Seal wanted between a cast robot forearm and its screwed side cover. The joint is flat, gets washed down (IP67), and is opened for belt service.

- Datum: elbow axis x = 0, forearm centre line z = 0.
- The gap is held at 1.0 mm by eight round feet on the cover, 5.5 mm in diameter, each with a screw through it. Water can follow these screws.
- Feet at (x, z): (151, ±28), (186, 41), (224, −44), (258, 45), (301, −43), (339, 39), (365, −29).
- Cover edge: straight at x = 134.5; then about z = ±30, ±43, ±48, ±49, ±48 at x = 135, 170, 205, 260, 305; round end near x = 380.
- At the straight end the forearm's land runs from x = 134 to 138.8.
- The M3 screws and the thin cover can't press a hard seal evenly.
- 3,000 a year.

Small screws and a thin cover call for a soft seal. Closed-cell foam takes up the unevenness with little force. A 1.5 mm sheet in the 1.0 mm gap is squeezed by a third.

The main decision is where the line runs. If the screws stood inside the seal, each would be a leak. So the band, 3.6 mm wide at the straight end, about 4 mm along most of the sides and about 6 mm near the two corners between them, follows the cover's edge and bends inward round every foot. There it is about 2 mm wide. Each foot sits in a notch, 5.7 mm wide and open to the outside, so water that follows a screw is still outside the seal.

At the straight end the band covers x = 134.5 to 138.1, within the forearm's land. The shape is flat and has one thickness, so a steel-rule die cuts it in one stroke.

The model, in CadQuery:

```python
"""Near forearm gasket."""

import math
import cadquery as cq

FAR, NEAR = 1, -1
DRAFT = 1.5
FORE_ROWS = [(105, -45, 45, 45, 2, 2), (135, -47, 47, 49, 2.3, 2.6), (170, -49, 49, 58, 2.7, 3.8), (205, -51, 51, 64, 3, 5), (260, -52, 52, 65, 3, 5),
             (305, -50, 50, 65, 3, 5.5), (382, -41, 41, 63, 3.6, 7.5)]
FORE_NOSE = (42, 2.1)
GASKET = 1
SEAM = 0.5
GASKET_SHEET = 1.5
CAP_HEAD = 5.5  # ISO 4762: head
FORE_STEP = 134
FORE_SEAT = 40
GASKET_WIDTH = 3.6
RECESS_DRAFT = 3
COVER_SCREWS = [(151, 28, 125), (151, -28, -125), (186, 41, 95), (224, -44, -90), (258, 45, 90), (301, -43, -85), (339, 39, 80), (365, -29, -50)]


def running(steps):
    """The running total of the steps, from 0."""
    totals = [0]
    for step in steps:
        totals.append(totals[-1] + step)
    return totals


def reached(totals, s):
    """How many of the rising totals are no more than s."""
    return sum(total <= s for total in totals)


def quarter(half, width, p, q, count=8):
    """Points (u, y) from the edge of a section to its side, closer together where it turns."""
    lean = min(math.tan(math.radians(DRAFT)) * width, 0.5 * half)
    turns = [math.pi / 2 * (1 - math.cos(math.pi * k / 300)) / 2 for k in range(1, 300)]
    rises = [math.sin(t) for t in turns]
    fine = [(half, 0), *(((half - lean * r * (1 - (2 / q) ** 4 * r)) * (1 - r**q) ** (1 / p), width * r) for r in rises), (0, width)]
    legs = [(b[0] - a[0], b[1] - a[1]) for a, b in zip(fine, fine[1:])]
    heading = [math.atan2(-du, dy) for du, dy in legs]
    bends = [0, *(abs(b - a) for a, b in zip(heading, heading[1:]))]
    run = running(math.sqrt(math.hypot(*leg) * (math.hypot(*leg) + (half + width) * bend)) for leg, bend in zip(legs, bends))
    spots = [(reached(run, s) - 1, s) for s in (run[-1] * k / count for k in range(1, count))]
    between = [tuple(fine[i][j] + legs[i][j] * (s - run[i]) / (run[i + 1] - run[i]) for j in (0, 1)) for i, s in spots]
    return [fine[0], *between, fine[-1]]


def section(row):
    """The closed outline of one row, in two halves that meet in the parting plane y = 0."""
    s, u0, u1, width, p, q = row
    mid, half = (u0 + u1) / 2, (u1 - u0) / 2
    points = quarter(half, width, p, q)
    flat = [(mid + u, y) for u, y in points] + [(mid - u, y) for u, y in points[-2::-1]]
    sides = [[cq.Vector(s, side * y, u) for u, y in flat] for side in (FAR, NEAR)]
    return cq.Wire.assembleEdges([cq.Edge.makeSpline(half_side, parameters=list(range(len(flat)))) for half_side in sides])


def nose(tip, following, depth, fullness):
    """Rows that close a link over depth, from the tip inward, with the edge rounded as on its sides."""
    rows = []
    for f in (0.12, 0.2, 0.3, 0.4, 0.5, 0.6, 0.7, 0.8, 0.87, 0.93, 0.97, 0.99, 1):
        t = (1 - f**fullness) ** (1 / fullness)
        share = depth * (1 - t) / (following[0] - tip[0])
        s, u0, u1, width, p, q = (a + (b - a) * share for a, b in zip(tip, following))
        mid, half = (u0 + u1) / 2, (u1 - u0) / 2
        blend = p + (fullness - p) * t**3
        rows.append((s, mid - half * f, mid + half * f, width * (1 - t**p) ** (1 / q) * (1 - (1 - f) ** 6), blend, q))
    return rows


def evened(rows, step=9):
    """Rows at even steps, on curves that pass through the given ones and never overshoot them."""
    gaps = [math.hypot(b[0] - a[0], max(abs(v - u) for u, v in zip(a[1:4], b[1:4]))) for a, b in zip(rows, rows[1:])]
    rates = [[(v - u) / h for u, v in zip(a, b)] for a, b, h in zip(rows, rows[1:], gaps)]
    slopes = [rates[0], *([2 * p * q / (p + q) if p * q > 0 else 0 for p, q in zip(a, b)] for a, b in zip(rates, rates[1:])), rates[-1]]
    ends, count, out = running(gaps), min(max(round(sum(gaps) / step), 20), 56), []
    for s in (i * ends[-1] / (count - 1) for i in range(count)):
        k = min(reached(ends, s), len(gaps)) - 1
        h, t = gaps[k], (s - ends[k]) / gaps[k]
        weights = ((1 + 2 * t) * (1 - t) ** 2, t * t * (3 - 2 * t), t * (1 - t) ** 2 * h, t * t * (t - 1) * h)
        out.append([sum(w * v for w, v in zip(weights, values)) for values in zip(rows[k], rows[k + 1], slopes[k], slopes[k + 1])])
    return out


def skin(wall=0):
    """The smooth solid of the forearm, along x; with wall, the room inside it."""
    rows, inset = FORE_ROWS, []
    for k, r in enumerate(rows):
        a, b = rows[max(k - 1, 0)], rows[min(k + 1, len(rows) - 1)]
        back, front, side = (wall * math.hypot(1, (b[i] - a[i]) / (b[0] - a[0])) for i in (1, 2, 3))
        inset.append((r[0], r[1] + back, r[2] - front, r[3] - side, *r[4:]))
    depth, fullness = FORE_NOSE
    inset = inset[:-1] + nose((inset[-1][0] - wall, *inset[-1][1:]), inset[-2], wall - depth, fullness)[::-1]
    return cq.Solid.makeLoft([section(r) for r in evened(inset)])


BEYOND = 500


def sheet(inset=0):
    """The gasket's sheet, as wide as the foot of the cover or, with inset, as the room inside it."""
    zone = (
        cq.Workplane("XY")
        .box(BEYOND, BEYOND, 2 * BEYOND, centered=(False, False, True))
        .translate((FORE_STEP + SEAM + inset, -FORE_SEAT - GASKET - BEYOND, 0))
    )
    rim = cq.Workplane(obj=skin(inset)).intersect(zone).faces(">Y").val()
    return cq.Workplane(obj=cq.Solid.extrudeLinear(rim, cq.Vector(0, -GASKET_SHEET, 0))).translate((0, GASKET, 0))


def notches(d):
    """A slot through the sheet at each screw, open toward the edge."""
    slots = cq.Workplane("XZ", origin=(0, -FORE_SEAT, 0))
    for x, z, way in COVER_SCREWS:
        turn = math.radians(way)
        slots = slots.moveTo(x + 10 * math.cos(turn), z + 10 * math.sin(turn)).slot2D(20 + d, d, way)
    return slots.extrude(GASKET_SHEET)


# the drafted wells round the screws start 1 below the seat
well = CAP_HEAD + 4.2 + 2 * (GASKET + 1) * math.tan(math.radians(RECESS_DRAFT))
opening = sheet(GASKET_WIDTH).cut(notches(well))

result = sheet().cut(opening).cut(notches(CAP_HEAD + 0.2))
```
